A touch console stands beside a clinic couch on an upright that also hides its 5 mm lead. All heights are measured down from the upright's top end. The console's holder, bored 25.2 mm, grips the first 22 mm. A collar bored 25.1 mm sits at 260 to 276 mm, and rests on a fixed sleeve, bored 25.3 mm, from 276 to 338 mm, in which the upright can swivel. The lead enters from the couch's side at 388 mm. Someone may push the console sideways with 150 N, 35 mm above the top end. The upright is touched and wiped daily; 200 are made a year.

Three bores of just over 25 mm set the outside diameter, and the lead asks for a hollow part, so this is a 25 mm tube. Stainless 304 is polished and needs no coating that the sleeve and collar could scrape off.

The push bends the tube most at the sleeve's upper end: 150 N × 311 mm = 46.7 N m. With a 2.5 mm wall the section modulus is 906 mm³, which gives 52 MPa. The 20 mm bore leaves the lead plenty of room.

The tube is sawn to 505 mm. One 10 mm hole, in one wall only, is drilled 117 mm above the lower end. It takes a grommet for the lead, and lies below the sleeve, where the push causes no bending.

The model, in build123d:

```python
"""Console post. Z runs up from its lower end; POST_TOP and POST_HOLE_Z are heights above the floor."""

from build123d import *

NX = (-1, 0, 0)
ON_BASE = (Align.CENTER, Align.CENTER, Align.MIN)
GROMMET_HOLE = 10
CONSOLE_GLAND = (-170, 385)
PIPE_D = 25
PIPE_WALL = 2.5
POST_TOP = 773
POST_L = 505
POST_HOLE_Z = CONSOLE_GLAND[1]


def holes(d, depth, along, *spots):
    """Holes that start at the spots and go along a direction."""
    with Locations(*[Plane(spot, z_dir=along).location for spot in spots]):
        Cylinder(d / 2, depth, align=ON_BASE, mode=Mode.SUBTRACT)


def ring_section(plane, d, bore):
    with BuildSketch(plane) as s:
        Circle(d / 2)
        if bore:
            Circle(bore / 2, mode=Mode.SUBTRACT)
    return s.sketch


with BuildPart() as p:
    extrude(ring_section(Plane.XY, PIPE_D, PIPE_D - 2 * PIPE_WALL), POST_L)
    holes(GROMMET_HOLE, PIPE_D / 2, NX, (PIPE_D / 2, 0, POST_HOLE_Z - POST_TOP + POST_L))  # the console's lead leaves here

result = p.part
```
